A short air piston lifts a centring ball in a lock that works 60 times a minute. Measure from the centre of its underside in the raised position, z up.

- Bore: 12 mm from z 0.2 up, closed at z 5.3 with a 0.5 mm corner radius. Below z 0.2 it widens to 12.6 mm, where the air comes in; the seal must stay above that. The piston drops 0.7 mm and must always be able to rise a little further.
- Ball: 10 mm steel, centre at z 7.7. It runs in its own bore, which takes all side load; the piston must not guide it sideways.
- Seal: U-cup for a 12 mm bore and 9 mm groove, 2 mm high.
- Spring: 6 mm across, 5.4 mm long as fitted, foot at z -3.8, 3 N.
- Stop: a ring of 9 mm outside and 6.3 mm inside diameter, at z -0.7.

Air is 0.7 MPa, proof 1.05 MPa, which puts 122 N on the ball with the spring. The quantity is 1,500 a year.

The hard point is the ball contact. On a flat, 122 N from a 10 mm ball presses with about 2,300 MPa (Hertz), so the piston is hardened 100Cr6, turned from bar and ground under the ball and on its lands.

The ball stands on a flat floor at z 2.7, 4.8 mm across. The 90° socket round it clears the ball by 0.23 mm, so the ball can follow its own bore without pushing the piston sideways.

From below, a 6.3 mm pocket 1.6 mm deep takes the spring and leaves 1.1 mm of steel under the ball. The seal groove is 2.3 mm wide with a 9 mm root, between two lands of 1.2 mm. With the piston down, the groove starts at z 0.5, so the seal stays at least 0.3 mm inside the 12 mm bore.

That makes the piston 4.7 mm high and leaves over 0.4 mm of spare rise before its edge meets the corner radius. Its 11.96 mm diameter runs free in the bore.

The model, in FreeCAD:

```python
"""Piston."""

import FreeCAD as App
import Part
from FreeCAD import Vector

RING_Z = 2.2
BORE_D = 12
RING_T = 1
LOCK_BALL_D = 10
LOCK_BALL_Z = 15.5
PISTON_D = BORE_D - 0.04
PISTON_H = 4.7
SOCKET_FLOOR_D = 4.8  # the ball stands on the flat floor of a 90 degree socket and clears its flank
SOCKET_DEPTH = 2
SOCKET_FLOOR = PISTON_H - SOCKET_DEPTH
PISTON_Z = LOCK_BALL_Z - LOCK_BALL_D / 2 - SOCKET_FLOOR
PISTON_GROOVE_D = 9
PISTON_GROOVE_W = 2.3
COVER_Z = RING_Z + RING_T
TURNED_CHAMFER = 0.2
SPRING_L = 5.4
SPRING_POCKET_D = 6.3
COVER_FLOOR = 0.8
SPRING_Z = COVER_Z + COVER_FLOOR
PISTON_POCKET = SPRING_Z + SPRING_L - PISTON_Z

socket = Part.makeCone(SOCKET_FLOOR_D / 2, SOCKET_FLOOR_D / 2 + SOCKET_DEPTH, SOCKET_DEPTH, Vector(0, 0, SOCKET_FLOOR))

piston = Part.makeCylinder(PISTON_D / 2, PISTON_H)
piston = piston.makeChamfer(TURNED_CHAMFER, [e for e in piston.Edges if isinstance(e.Curve, Part.Circle)])

groove_base = Vector(0, 0, PISTON_H / 2 - PISTON_GROOVE_W / 2)
groove = Part.makeCylinder(BORE_D / 2, PISTON_GROOVE_W, groove_base)
groove = groove.cut(Part.makeCylinder(PISTON_GROOVE_D / 2, PISTON_GROOVE_W, groove_base))
piston = piston.cut(groove)

piston = piston.cut(Part.makeCylinder(SPRING_POCKET_D / 2, PISTON_POCKET))
piston = piston.cut(socket)

result = piston
Part.show(result)
```
